- Body of a cable gripper: houses a servo that winds a string, and carries the linkage deck.
- Datum: centre of the deck's top, Z up. The deck is 84 × 48 × 6 mm, with M4 screws at (±27, ±19.5) and 2.4 mm pegs, 2.5 mm long, under it at (−38, −20) and (38, 20).
- Servo: X −39.5 to −5.5, Y ±14.25, Z −91.25 to −44.75. M2.5 threads in its −Y side at X −16.5 and −28.5, Z −52 and −76. Drum and disk reach X = +3.3. It goes in from the rear.
- The string rises on the Z axis, through a 6 mm bush centred at Y = −1.1. A 14 mm spring round it stands at Z = −39 and pushes down with 54 N.
- The drum's support pushes up with 150 N at X = 10.4, Z = −45. Two M4 screws from the front hold it at X = 10.4, Z = −70 and −90; its front face is at Y = −14.25.
- Two M3 guide screws at (0, ±12), seated at Z = −29.7.
- Base at Z = −130: M4 screws at (±10.5, ±9.5), driven from above. A 10 × 7 mm key, 2 mm high, stands up into the case at the centre.
- Front: a circuit board on M2 screws, 44 × 64 mm about Z = −67 or 54 × 74 mm about Z = −70.
- Rear: a cover on M3 screws at X = ±24, Z = −31.5 and −108.
- Each side: a 16 mm flat cable runs down the middle to a connector glued on at Z = −82 to −74. Six 1 mm lamp wires come down from the deck beside it, at Y = −11. With the 44 × 64 mm board they turn into the case at Z = −26 and come out of its front at X = ±11, Z = −30; with the other they stay outside, and leave the side above Z = −40 at −X and above Z = −94 at +X. The servo's lead leaves through the side at Z = −120.
- Indoors; 10 a year.

Spring and drum support push from opposite sides, 10 mm apart, so one shelf takes both: 4 mm thick, from Z = −39 to −43, with a 2 mm pad where the support stands. Even without the spring's relief, 150 N over the 39 mm between front and back walls gives about 23 MPa in a 30 mm strip, less the string bush's hole. Nylon bears that.

A shelf inside a closed body, with bosses on several sides, suits powder printing in PA12. Front and back walls are 2.5 mm, thicker near the deck, and the floor is 4 mm. The servo's back sits in a recess of the side wall, because the room itself ends at X = −37.

A 56 × 58 mm rear hatch admits servo and drum together. Four 8 mm holes in the shelf let a long driver reach the base screws, which must go in first: servo and drum support then stand over them. The front has bosses for both board patterns, so one case serves either.

The part in build123d (millimetres):

```python
"""Motor case."""

from math import atan2, degrees
from build123d import *

PLAY = 0.3  # between printed faces
LEAD_IN = 0.4
SLIDER_SHUT = -6.2
STROKE = 12.5
GUIDE_Y = 12
GUIDE_L = 30
GUIDE_THREAD = 7
SLEEVE_D, SLEEVE_TOP = 8.6, -6
SPIGOT_D, SPIGOT_H = 10.8, 3
STRING_D = 0.8
FAIRLEAD_D = 6
FAIRLEAD_BORE = 3
DISK_T = 2.8
DRUM_L = 1.4
BEARER_T = 9
BEARER_FOOT = 30
BEARER_PITCH = 20
BEARER_Z = 9.4
PROP_PAD_W, PROP_PAD_L, PROP_PAD_H = 10, 7, 2  # the bearer's prop stands against a pad under the shelf, in line with the pull
BEARER_SLOT = 0.5  # its screws stand in slots, and are tightened with the prop pushed home
SERVO_W, SERVO_H, SERVO_D, SERVO_NOSE = 28.5, 46.5, 34, 11.25
HORN_PROUD = 2
SERVO_X, SERVO_Z = -DISK_T - DRUM_L / 2, -80  # the horn's face, which puts the drum under the fairlead
SERVO_HOLES = [(y, z) for y in (4, 28) for z in (-13, -25)]  # M2.5 on 12 x 24
EH_W = 9.5
BODY_W, COLLAR_T, COLLAR_R, COLLAR_Z = 84, 48, 5, -26
WAIST_T, WAIST_R, WAIST_Z = 44, 9, -98
HEEL_W, HEEL_R, HEEL_Z, CASE_Z = 66, 3.5, -110, -130
WALL, FLOOR, ROOM_W, ROOM_R = 2.5, 4, 74, 5
SHELF_Z, SHELF_T = -39, 4  # carries the spring
CHANNEL_W, CHANNEL_DEEP, CHANNEL_SHALLOW, CHANNEL_RAMP = 18, 2.5, 0.6, (-42, -33)  # for the ribbon under the tape
GROOVE_W, GROOVE_ENDS = 4, {-1: -40, 1: -94}  # beside it on each side, for the lamp wires
BAY_W, BAY_H = 47, 13  # opening over the base screws
HATCH_W, HATCH_Z = 56, (-102, -44)
PORT_X, PORT_Z, SIDE_PORT_Z, LEAD_PORT_Z, PORT_D = 11, -30, -26, -120, 7
DECK_T = 6
DECK_SCREWS = [(x, y) for x in (-27, 27) for y in (-19.5, 19.5)]
PEGS, PEG_D, PEG_H = [(-38, -20), (38, 20)], 2.4, 2.5
PEG_SLOT = 1  # the first peg locates the deck; the second only stops its turning, in a slot that points at the first
BASE_SCREWS = [(x, y) for x in (-10.5, 10.5) for y in (-9.5, 9.5)]
DRIVER_D = 8  # way for the driver through the shelf
KEY_L = 10
KEY_W = 7
COVER_SCREWS = [(x, z) for x in (-24, 24) for z in (-108, -31.5)]
INSERTS = {2: 4, 3: 5, 4: 6}  # thread: length
CLEAR = {1.6: 1.8, 2: 2.2, 2.5: 2.9, 3: 3.4, 4: 4.5, 6: 6.6, 8: 8.5}
BOARD_INSET = 3
SMALL_BOARD = {"size": (70, 50), "z": -67, "grid": (23, 18), "supply": (0, 14, -90),
               "trimmers": [(7, 3, 180), (18, 3, 180), (20, 15, 0), (15, 15, 0), (10, 15, 0), (5, 15, 0)],
               "headers": [(3, 6, 90), (13, 6, 90), (20, 9, -90), (15, 9, -90), (10, 9, -90), (5, 9, -90)]}
LARGE_BOARD = {"size": (80, 60), "z": -70, "grid": (27, 22), "supply": (25, 3, -90),
               "trimmers": [(1 + 4 * k, 6, 0) for k in range(6)], "headers": [(1 + 4 * k, 14, 90) for k in range(6)]}
JOINER_L = 8
JOINER_Z = -82
LOW = (Align.CENTER, Align.CENTER, Align.MIN)
HIGH = (Align.CENTER, Align.CENTER, Align.MAX)
GUIDE_Z = SLIDER_SHUT + STROKE + SLEEVE_TOP - GUIDE_L
PEG_LINE = degrees(atan2(PEGS[1][1] - PEGS[0][1], PEGS[1][0] - PEGS[0][0]))
SERVO = Location(Plane((SERVO_X, 0, SERVO_Z), x_dir=(0, 1, 0), z_dir=(1, 0, 0)))
PROP_L = SHELF_Z - SHELF_T - PROP_PAD_H - SERVO_Z
RIB_X = SERVO_X + BEARER_Z - 2
FAIRLEAD = Pos(0, (STRING_D - FAIRLEAD_BORE) / 2, SHELF_Z + SPIGOT_H)  # the side of its bore holds the string on the centre line
GROOVE_Y = -(CHANNEL_W + GROOVE_W) / 2
BEARER_SCREWS = [Pos(-SERVO_W / 2, side * BEARER_PITCH / 2, BEARER_Z + BEARER_T / 2) * Rot(0, -90, 0) for side in (-1, 1)]
FRONT = Plane.XZ.offset(WAIST_T / 2)
BACK = Plane((0, WAIST_T / 2, 0), x_dir=(-1, 0, 0), z_dir=(0, 1, 0))


def board_holes(board):
    length, width = board["size"]
    return [(i * (length / 2 - BOARD_INSET), j * (width / 2 - BOARD_INSET)) for i in (-1, 1) for j in (-1, 1)]


def board_studs(board):
    """The same holes on the case's front."""
    return [Location(FRONT) * Pos(y, board["z"] - x) for x, y in board_holes(board)]


def insert_hole(thread):
    """Room for a heat-set insert and the screw's tip, down from z = 0."""
    with BuildPart() as hole:
        Cylinder((thread + 1) / 2, INSERTS[thread] + 1.5, align=HIGH)
    return hole.part


floor = CASE_Z + FLOOR
studs = board_studs(SMALL_BOARD) + board_studs(LARGE_BOARD)
servo_screws = [Location(FRONT) * Pos(SERVO_X + z, SERVO_Z + y) for y, z in SERVO_HOLES]
bearer_screws = [Plane(SERVO * at) for at in BEARER_SCREWS]
cover_screws = [Location(BACK) * Pos(at) for at in COVER_SCREWS]
deck_screws = [(x, y, -DECK_T) for x, y in DECK_SCREWS]
guides = [(0, y, GUIDE_Z) for y in (-GUIDE_Y, GUIDE_Y)]
with BuildPart() as case:
    for z, width, radius in ((CASE_Z, HEEL_W, HEEL_R), (HEEL_Z, HEEL_W, HEEL_R), (WAIST_Z, BODY_W, WAIST_R), (COLLAR_Z, BODY_W, WAIST_R)):
        with BuildSketch(Plane.XY.offset(z)):
            RectangleRounded(width, WAIST_T, radius)
    loft(ruled=True)
    with BuildSketch(Plane.XY.offset(COLLAR_Z)):
        RectangleRounded(BODY_W, COLLAR_T, COLLAR_R)
    extrude(amount=-DECK_T - COLLAR_Z)
    # the servo's room under the shelf, the slider's above it
    for z, width in ((floor, HEEL_W - 2 * WALL), (HEEL_Z + 1, HEEL_W - 2 * WALL), (WAIST_Z, ROOM_W), (SHELF_Z - SHELF_T, ROOM_W)):
        with BuildSketch(Plane.XY.offset(z)):
            RectangleRounded(width, WAIST_T - 2 * WALL, ROOM_R)
    loft(ruled=True, mode=Mode.SUBTRACT)
    with BuildSketch(Plane.XY.offset(SHELF_Z)):
        RectangleRounded(ROOM_W, WAIST_T - 2 * WALL, ROOM_R)
    extrude(amount=-SHELF_Z, mode=Mode.SUBTRACT)
    with Locations(SERVO * Pos(0, SERVO_H / 2 - SERVO_NOSE, -HORN_PROUD)):  # recess for the servo's back
        Box(SERVO_W + 2 * PLAY, SERVO_H + 2 * PLAY, SERVO_D + PLAY, align=HIGH, mode=Mode.SUBTRACT)
    # the ribbon's channel and the lamp wires' groove
    channel = [(0, 0), (0, HEEL_Z), (CHANNEL_SHALLOW, HEEL_Z), *zip((CHANNEL_SHALLOW, CHANNEL_DEEP), CHANNEL_RAMP), (CHANNEL_DEEP, 0)]
    with BuildSketch(Plane.XZ):
        Polygon(*[(deep - BODY_W / 2, z) for deep, z in channel], align=None)
        mirror(about=Plane.YZ)
    extrude(amount=CHANNEL_W / 2, both=True, mode=Mode.SUBTRACT)
    with Locations((0, 0, JOINER_Z)):  # lands across the channel, on which the lower joiners are glued
        with GridLocations(BODY_W - CHANNEL_SHALLOW, 0, 2, 1):
            Box(CHANNEL_SHALLOW, CHANNEL_W, JOINER_L, align=LOW)
    for side, end in GROOVE_ENDS.items():
        with Locations((side * BODY_W / 2, GROOVE_Y, 0)):
            Box(2 * CHANNEL_DEEP, GROOVE_W, -end, align=HIGH, mode=Mode.SUBTRACT)
    # hatch, bay and wire ports
    with BuildSketch(BACK):
        with Locations((0, sum(HATCH_Z) / 2)):
            RectangleRounded(HATCH_W, HATCH_Z[1] - HATCH_Z[0], 2)
    with BuildSketch(FRONT):
        with Locations((0, floor + BAY_H / 2)):
            Rectangle(BAY_W, BAY_H)
        with Locations((-PORT_X, PORT_Z), (PORT_X, PORT_Z)):
            SlotOverall(PORT_D + 4, PORT_D)
    extrude(amount=-WALL, mode=Mode.SUBTRACT)
    with BuildSketch(Plane.YZ):
        with Locations((GROOVE_Y, SIDE_PORT_Z)):
            Rectangle(GROOVE_W, PORT_D)
        with Locations((0, LEAD_PORT_Z)):
            SlotOverall(EH_W + 4, PORT_D)
    extrude(amount=BODY_W, both=True, mode=Mode.SUBTRACT)
    # bosses
    with Locations(*deck_screws):
        Cylinder(4.4, 12, align=HIGH)
    with Locations(*guides):
        Cylinder(SLEEVE_D / 2, GUIDE_Z - SHELF_Z, align=HIGH)
    with Locations((0, 0, SHELF_Z)):
        Cone(SPIGOT_D / 2, SPIGOT_D / 2 - LEAD_IN, SPIGOT_H, align=LOW)
    with Locations(*studs):
        Cylinder(3.4, 7, align=HIGH)
    with Locations(*cover_screws):
        Cylinder(4, 8, align=HIGH)
    with Locations(*servo_screws):
        Cylinder(4, (WAIST_T - SERVO_W) / 2, align=HIGH)
        Cylinder(CLEAR[2.5] / 2, WAIST_T / 2, align=HIGH, mode=Mode.SUBTRACT)
        Cylinder(2.5, 2.75, align=HIGH, mode=Mode.SUBTRACT)
    with Locations((RIB_X, WALL - WAIST_T / 2, SHELF_Z - SHELF_T)):  # the bearer's rib, out to the side wall
        Box(ROOM_W / 2 - RIB_X, (WAIST_T - SERVO_W) / 2 - WALL, PROP_PAD_H + PROP_L + BEARER_FOOT / 2 + 1, align=(Align.MIN, Align.MIN, Align.MAX))
    with Locations((SERVO_X + BEARER_Z + BEARER_T / 2, 0, SHELF_Z - SHELF_T)):  # the prop's pad
        Box(PROP_PAD_L, PROP_PAD_W, PROP_PAD_H, align=HIGH)
    # holes
    with BuildSketch(*bearer_screws):
        SlotCenterToCenter(BEARER_SLOT, CLEAR[4], rotation=90)
    extrude(amount=FLOOR, mode=Mode.SUBTRACT)
    with Locations(*bearer_screws):
        with Locations((0, 0, FLOOR)):
            Cylinder(DRIVER_D / 2, FLOOR, align=LOW, mode=Mode.SUBTRACT)
    for places, thread in ((deck_screws, 4), (guides, 3), (cover_screws, 3), (studs, 2)):
        hole = insert_hole(thread)
        with Locations(*places):
            add(hole, mode=Mode.SUBTRACT)
    with Locations(*guides):
        Cylinder(CLEAR[3] / 2, GUIDE_THREAD + 1.5, align=HIGH, mode=Mode.SUBTRACT)
    with BuildSketch(Plane.XY.offset(-DECK_T)):
        with Locations(PEGS[0]):
            Circle((PEG_D + PLAY) / 2)
        with Locations(PEGS[1]):
            SlotCenterToCenter(PEG_SLOT, PEG_D + PLAY, rotation=PEG_LINE)
    extrude(amount=-PEG_H - 1, mode=Mode.SUBTRACT)
    with Locations(FAIRLEAD):
        CounterSinkHole(FAIRLEAD_D / 2 + 0.05, FAIRLEAD_D / 2 + LEAD_IN, SHELF_T + SPIGOT_H, 90)
    with Locations((0, 0, SHELF_Z - SHELF_T)):
        with Locations(*BASE_SCREWS):
            Cylinder(DRIVER_D / 2, SHELF_T, align=LOW, mode=Mode.SUBTRACT)
    with BuildSketch(Plane.XY.offset(CASE_Z)):
        RectangleRounded(KEY_L + PLAY, KEY_W + PLAY, 1)
        with Locations(*BASE_SCREWS):
            Circle(CLEAR[4] / 2)
    extrude(amount=FLOOR, mode=Mode.SUBTRACT)

result = case.part
```
